- Joins three units of a construction-set drive: gearmotor, gear carrier and battery holder.
- Datum: the top socket of the front column; x rearward along the motor, z up, 9 mm grid.
- Gearmotor on the near face: split pins at (0, 0) and (0, -9).
- Gear carrier on the far face: split pins at (9, 0) and (9, -9).
- Battery holder on the far face: pegs at x = 0 and 9, z = -18 and -27.
- Pins: 4.9 mm, with barbs 5.7 mm across that catch 7.8 mm from the entry face and collar tabs 6.3 mm across. Tabs may point along x or z. A pin lets go at about 10 N.
- The holder's pegs: 4.96 mm at the root, 4.8 mm near the tip. Only the upper two are barbed, each with one barb that points up.
- A gear's tips pass 5.55 mm in front of the front column's axis.
- The holder weighs 118 g with cells, its centre 34 mm behind the far face.
- The table is 31.5 mm below the datum.
- Rebuilt often by hand. 100,000 a year.

The three units claim eight places, so the beam has two columns of four sockets and none to spare. It measures 35.6 x 17.6 x 9 mm. Its edge lies 4.3 mm from the socket axes, which leaves 1.25 mm to the passing gear and 0.2 mm to the table.

The main load is the holder: 1.16 N at 43 mm from the motor's face is 50 N mm, or 5.6 N on the upper pin over a 9 mm spacing. A pin lets go at about 10 N, so it holds. The pins are the limit there, not the beam, so ABS is strong enough.

Pins arrive in two directions, so every mouth has four notches. That thins the outer wall to about 0.9 mm, but only for the 1.2 mm depth of the mouth.

A solid block of this size would sink between the sockets. Round 4.4 mm cores fill the middle of each group of four, and three-cornered ones the edges. All are 3.6 mm deep from both faces and leave a 1.8 mm web across the mid-plane, where the mould parts.

CAD program (CadQuery, mm):

```python
"""Double beam, centred on the origin.

Its x is the brief's z, its y is the brief's x, and its z points to the near face. The datum socket lies at x = 13.5, y = -4.5.
"""

from math import radians, sqrt, tan
import cadquery as cq

DRAFT = 1  # round cores
RIB_DRAFT = 0.5  # outside, bores and three-cornered pockets
LAND = 3  # the part of a bore that guides has no draft
LEAD_IN = 0.3
PITCH = 9
BORE = 5
BOSS_D = 8.6
MOUTH_D, MOUTH_DEPTH = 5.2, 1.2
NOTCH_SPAN, NOTCH_W = 6.7, 2.6  # the notches leave a wall of 0.9
CORE_BASE, CORE_H, CORE_DEPTH = 4, 1.6, 3.6  # the three-cornered pockets


def notched_circle(d, span, width, z):
    """A circle with four notches, as a wire at height z."""
    r, tip, h = d / 2, span / 2, width / 2
    root_x, tip_x = sqrt(r**2 - h**2), sqrt(tip**2 - h**2)
    diagonal = r / sqrt(2)
    outline = cq.Workplane("XY", origin=(0, 0, z)).moveTo(root_x, -h)
    for c, s in ((1, 0), (0, 1), (-1, 0), (0, -1)):

        def turned(x, y):
            return (x * c - y * s, x * s + y * c)

        outline = (
            outline.lineTo(*turned(tip_x, -h))
            .threePointArc(turned(tip, 0), turned(tip_x, h))
            .lineTo(*turned(root_x, h))
            .threePointArc(turned(diagonal, diagonal), turned(h, root_x))
        )
    return outline.close().val()


def mouth(z):
    """The notched mouth of the set's socket with its lead-in, sunk into the top face at height z."""
    sections = [
        notched_circle(MOUTH_D + 0.06 + over, NOTCH_SPAN + span_over, NOTCH_W + over, z - depth)
        for depth, over, span_over in ((0, 2 * LEAD_IN, 0.1), (LEAD_IN, 0, 0), (MOUTH_DEPTH, -0.06, -0.06))
    ]
    return cq.Workplane(obj=cq.Solid.makeLoft(sections, True))


def bore_through(d, length):
    """A bore centred on z = 0, which opens from its land toward both faces."""
    lead = (length - LAND) / 2
    r = d / 2
    r_end = r + lead * tan(radians(RIB_DRAFT))
    return (
        cq.Workplane("XZ")
        .polyline(
            [
                (0, -length / 2),
                (r_end, -length / 2),
                (r, -LAND / 2),
                (r, LAND / 2),
                (r_end, length / 2),
                (0, length / 2),
            ]
        )
        .close()
        .revolve(360, (0, 0, 0), (0, 1, 0))
    )


def socket_through(length):
    """What a socket takes out of a piece of that length, centred on z = 0."""
    end = mouth(length / 2)
    return bore_through(BORE, length).union(end).union(end.mirror("XY"))


def edge_core():
    """The three-cornered pocket between two sockets, in the bottom face, at the +y edge of a beam."""
    base = BOSS_D / 2 - 1.15
    top = CORE_BASE / 2 - CORE_H  # its sides stand at 45 degrees
    return (
        cq.Workplane("XY", origin=(0, 0, -PITCH / 2))
        .polyline([(-top, base - CORE_H), (top, base - CORE_H), (CORE_BASE / 2, base), (-CORE_BASE / 2, base)])
        .close()
        .extrude(CORE_DEPTH, taper=RIB_DRAFT)
    )


def grid(columns, rows):
    return [((i - (columns - 1) / 2) * PITCH, (j - (rows - 1) / 2) * PITCH) for i in range(columns) for j in range(rows)]


def straight_beam(holes, rows):
    half_l, half_w = ((n - 1) * PITCH / 2 + BOSS_D / 2 for n in (holes, rows))
    outline = cq.Sketch().rect(2 * half_l, 2 * half_w).vertices().fillet(BOSS_D / 2 - 0.2)
    beam = cq.Workplane("XY").placeSketch(outline).extrude(PITCH / 2, taper=RIB_DRAFT)
    beam = beam.union(beam.mirror("XY"))

    socket = socket_through(PITCH)
    for x, y in grid(holes, rows):
        beam = beam.cut(socket.translate((x, y, 0)))

    round_core = cq.Workplane("XY", origin=(0, 0, -PITCH / 2)).circle(4.4 / 2).extrude(CORE_DEPTH, taper=DRAFT)
    cores = [round_core.translate((x, y, 0)) for x, y in grid(holes - 1, 1)]

    edge = (rows - 1) * PITCH / 2
    end = (holes - 1) * PITCH / 2
    places = [(x, side * edge, 90 - side * 90) for x, _ in grid(holes - 1, 1) for side in (-1, 1)]
    places += [(side * end, 0, -side * 90) for side in (-1, 1)]
    pocket = edge_core()
    cores += [pocket.rotate((0, 0, 0), (0, 0, 1), angle).translate((x, y, 0)) for x, y, angle in places]

    for core in cores:
        beam = beam.cut(core).cut(core.mirror("XY"))
    return beam


result = straight_beam(4, 2)
```
